An upright 6 mm plate at the rear of a mine robot has to be held to the deck, so that it can be taken off with its fittings. It weighs about 8 kg complete and shakes on rough ground. You are designing the piece that ties it down, one at each side.

Datum: the robot's centre line and the plate's front face. At deck level the plate's edge is 130 out. The flat deck has two M8 threads a side, 150 and 180 out, both 20 ahead of the plate. Electronics begin 45 ahead of the plate, and an antenna post begins 210 out. The deck is often wet and muddy. Twenty pieces a year.

The threads lie outside the plate's edge, where a key reaches them from above, so the foot has to bridge from the plate to them. It is a flat strip of 6 mm S235, the upright's own thickness, cut by laser and welded to the upright's front face. The two are then painted together against the wet and mud.

It runs from 70 to 195 out. The inner 60 mm lies along the plate and takes the weld; the rest reaches past the edge to the screws. It is 40 wide, 5 short of the electronics, and ends 15 short of the antenna post.

Two 9 mm holes fit the M8 threads with 1 mm of play, which takes up the distortion of welding. They lie on the strip's centre line. Turned half round, the same piece therefore fits the other side.

The model, in FreeCAD:

```python
"""Bracket foot. x runs out from the robot's centre line, y = 0 is the line of the screws, 20 ahead of the plate's front face, and z = 0 is the deck's top."""

import FreeCAD as App
import Part
from FreeCAD import Vector

BRACKET_T = 6
BRACKET_BOLTS = (150, 180)
FOOT_W = 40
CLEAR = {3: 3.4, 4: 4.5, 5: 5.5, 6: 6.6, 8: 9, 10: 11, 12: 13.5}


def plate(x0, x1, y0, y1, t, *hole_sets):
    """A rectangular plate with sets of round holes, each (diameter, places)."""
    part = Part.makeBox(x1 - x0, y1 - y0, t, Vector(x0, y0, 0))
    for d, places in hole_sets:
        for x, y in places:
            part = part.cut(Part.makeCylinder(d / 2, t + 2, Vector(x, y, -1)))
    return part


result = plate(70, 195, -FOOT_W / 2, FOOT_W / 2, BRACKET_T, (CLEAR[8], [(x, 0) for x in BRACKET_BOLTS]))
Part.show(result)
```
